A travelling carriage must be told when it has run past its range. It carries an M12 inductive switch, facing down, with a range of 4 mm. Design the target that is fixed to the rail beam. Datum is the beam's top outer edge. The switch face passes 52.5 above the beam's top, with its axis 5 outside the beam's outer face, and wants a gap of 2. The beam is a painted steel tube, 240 high, with 12 mm corner radii. A cable tray's wall stands 20 outside the beam's face, up to 41 below the beam's top.

The switch must trip 5 mm past the range and stay tripped. The carriage can run on to 60 mm past the range, where it meets buffers 60 mm long. The target takes no load. Yearly need: 160.

Length comes first. From the trip point the carriage can go 55 mm to the buffers and at the very most 60 mm more, 115 in all. A target 120 mm long keeps the switch tripped even then.

It is a plain 10 mm S235 plate, 120 x 100, laser-cut and welded upright to the beam's side. Its top edge is the target. Ten millimetres puts the edge's middle exactly under the switch axis, covers most of the 12 mm face, and leaves 10 mm to the tray.

To leave a 2 mm gap, the edge stands 50.5 mm above the beam. The other 49.5 mm lie against its side, of which 37.5 mm are below the corner radius and sit flat for the weld. The corners have a 2 mm radius, and the plate is painted with the beam.

The part in CadQuery (millimetres):

```python
"""Limit dog, drawn lying on the face that meets the beam (z = 0), centred: x runs along the beam, y is up, and the beam's top outer edge lies at y = -0.5."""

import cadquery as cq

DOG = (120, 100, 10)

result = (
    cq.Workplane("XY")
    .box(*DOG, centered=(True, True, False))
    .edges("|Z")
    .fillet(2)
)
```
